The finger links of a force-feedback glove are hollow, and this lid closes one side of a link over its sensor board against sweat, dust and knocks, yet comes off for repair. The link's rim is a round-ended outline of 47.5 by 12.5 mm with walls 1 mm thick, open at both ends where flat flex cables enter; measured from the first pivot's axis, both long walls have 1.4 mm square openings centred at 16.3 and 30.6 mm along the link and 2.2 mm below the rim, while a board 7.2 mm wide lies flush with the rim along the centreline and the link's floor is 4.9 mm down. The next finger leaves 1.2 mm above the rim, nothing may press on the board, and 900 are needed a year.

The lid must hold without screws and let go again, so it snaps into the four openings. It is a plate 1.0 mm thick with the rim's own outline. A flat underside would meet the board with no gap, and any push on the lid would press on the board. The plate therefore has a hollow 0.2 mm deep and 8 mm wide along the whole board; that leaves 0.8 mm of plate there, and 0.2 mm to the next finger. Midway along, a push of 9 N bows the nylon by 0.17 × 9 × 10.5² / (1700 × 0.8³) = 0.19 mm, just short of the board. Over the open ends a lighter push can reach it, so the lid is pressed on along its long walls.

A barb standing straight down would be too short to bend. Each barb therefore sits at the end of a leaf that lies along the wall, 5.9 mm from its foot, and the two leaves of a wall share one foot. The barb reaches 0.45 mm into the wall, so the 0.8 mm leaf strains by 1.5 × 0.8 × 0.45 / 5.9² = 1.6 %, which nylon stands repeatedly. Sprung in, the leaf comes to 3.9 mm from the centreline, 0.3 clear of the board. The barb's flat side holds with 0.15 mm of play, its slope leads it in, and a pin pushed through the opening frees it.

The leaves hang free under the plate. Sintering PA12 from powder builds them without supports, and needs no mould.

The part in CadQuery (millimetres):

```python
"""Sensor cover. x runs along the link from the first pivot's axis; the link's rim lies at z = 9, and the leaves hang toward -z."""

import cadquery as cq

LINK = 35  # pivot to pivot
END_R = 6.25
TOP = 10.0  # outer face of the cover
COVER = 1.0
HOLLOW, HOLLOW_R = 0.2, 4  # depth and half width; it keeps the plate off the board, which lies flush with the rim
WALL = 1.0
OPENING, OPENING_X, OPENING_Z = 1.4, (16.3, 30.6), 6.8  # square openings for the cover's hooks
HOOK_W, HOOK_T, HOOK_H, HOOK_FOOT, BARB = 1, 0.8, 2.2, 2.5, 0.45  # each barb stands on a spring leaf that lies along the wall

INSIDE = END_R - WALL

back, catch = TOP - COVER, OPENING_Z + OPENING / 2 - 0.15
edge = catch + 0.3
bottom = edge - HOOK_H
middle = sum(OPENING_X) / 2

plate = (
    cq.Workplane("XY", origin=(LINK / 2, 0, back))
    .slot2D(LINK + 2 * END_R, 2 * END_R)
    .extrude(COVER)
)
hollow = (
    cq.Workplane("XY", origin=(LINK / 2, 0, back))
    .slot2D(LINK + 2 * HOLLOW_R, 2 * HOLLOW_R)
    .extrude(HOLLOW)
)

# Two leaves along a wall's inner face, with the foot between them
hooks = (
    cq.Workplane("XZ", origin=(0, INSIDE - 0.1, 0))
    .moveTo(OPENING_X[0] - HOOK_W / 2, bottom)
    .lineTo(OPENING_X[1] + HOOK_W / 2, bottom)
    .lineTo(OPENING_X[1] + HOOK_W / 2, edge)
    .lineTo(middle + HOOK_FOOT / 2, edge)
    .lineTo(middle + HOOK_FOOT / 2, back)
    .lineTo(middle - HOOK_FOOT / 2, back)
    .lineTo(middle - HOOK_FOOT / 2, edge)
    .lineTo(OPENING_X[0] - HOOK_W / 2, edge)
    .close()
    .extrude(HOOK_T)
)
for x in OPENING_X:
    barb = (
        cq.Workplane("YZ", origin=(x, INSIDE, 0))
        .polyline([(-0.2, catch), (BARB, catch), (BARB, catch - 0.3), (-0.2, catch - 1.2)])
        .close()
        .extrude(HOOK_W / 2, both=True)
    )
    hooks = hooks.union(barb)

result = plate.cut(hollow).union(hooks).union(hooks.mirror("XZ"))
```
